- Job: the chamber of a hand-operated vacuum valve, holding the flat seat on which the closing disc seals. Heights are from the seat, on the vertical axis.
- Bottom tube: 25.4 outside, 22.1 bore, on the axis, its end 5.3 below the seat.
- Side tube: same section, axis 15 above the seat, its end 20.3 from the vertical axis.
- Top flange: 38.6 bore, lower face at 37.5, with a locating recess 42.2 across and 2.5 deep.
- Disc: 35 across, lifts 18. Its rubber ring touches the seat at 26.9 diameter.
- All three joints must be gas-tight, with no gap trapped towards the vacuum.
- Load: 1,030 N from the disc; vacuum or 1.2 bar of air inside.
- Room: 57 diameter.
- Baked at 150 °C. 800 a year.

The chamber has to hold vacuum and give a true seat, so it is turned from 304 bar: wrought metal avoids a casting's pores, and 800 a year does not call for tooling.

- The bore is 38.6 to run flush into the top flange. It leaves 1.8 round the disc.
- The outside is 49, a 5.2 wall. That is enough depth on the side port's centreline for a socket with a 1 mm floor.
- Tube sockets are 25.6, with 0.2 play on the tubes. The bottom one is 6.2 deep. The bores behind them match the tubes at 22.1, so each seam is a plain circle welded from inside.
- A neck 42 across and 2.5 high centres the top flange, and its seam lies on the straight bore.
- A 45° cone removes metal below the seat.
- The seat is skimmed after the tubes are welded, because the heat moves it. Its bore edge is broken by 0.3.

The model, in FreeCAD:

```python
"""Body. Its z = 0 is the lower end, 11.5 below the seat."""

import FreeCAD as App
import Part
from FreeCAD import Vector

EDGE = 0.3  # broken edges
KF_TUBE_STOP = 4  # each tube's outer end lies this far behind the face of the pipe flange welded to it
BORE_D = 22.1
SOCKET_D = 25.6
LEG = 61.5
BODY_Z, BODY_D, BODY_H, CONE_TIP_D = 35, 49, 49, 26.2
CONE_H = (BODY_D - CONE_TIP_D) / 2
CHAMBER_D, CHAMBER_CORNER, SEAT_H = 38.6, 0.5, 11.5
NECK_D = 42
NECK_H = 2.5
SIDE_STOP = CHAMBER_D / 2 + 1  # floor of the side tube's socket, from the axis
TUBE_L = LEG - KF_TUBE_STOP - SIDE_STOP
BODY_SOCKET = KF_TUBE_STOP + TUBE_L - BODY_Z

top = BODY_H + NECK_H
profile = [
    (SOCKET_D / 2, 0),
    (CONE_TIP_D / 2, 0),
    (BODY_D / 2, CONE_H),
    (BODY_D / 2, BODY_H),
    (NECK_D / 2, BODY_H),
    (NECK_D / 2, top - EDGE),
    (NECK_D / 2 - EDGE, top),
    (CHAMBER_D / 2, top),
    (CHAMBER_D / 2, SEAT_H + CHAMBER_CORNER),
    (CHAMBER_D / 2 - CHAMBER_CORNER, SEAT_H),
    (BORE_D / 2 + EDGE, SEAT_H),
    (BORE_D / 2, SEAT_H - EDGE),
    (BORE_D / 2, BODY_SOCKET),
    (SOCKET_D / 2, BODY_SOCKET),
]
points = [Vector(r, 0, z) for r, z in profile]
face = Part.Face(Part.makePolygon(points + points[:1]))
body = face.revolve(Vector(0, 0, 0), Vector(0, 0, 1), 360)

for d, x in (BORE_D, 0), (SOCKET_D, SIDE_STOP):
    body = body.cut(Part.makeCylinder(d / 2, BODY_D, Vector(x, 0, LEG - BODY_Z), Vector(1, 0, 0)))

result = body.removeSplitter()
Part.show(result)
```
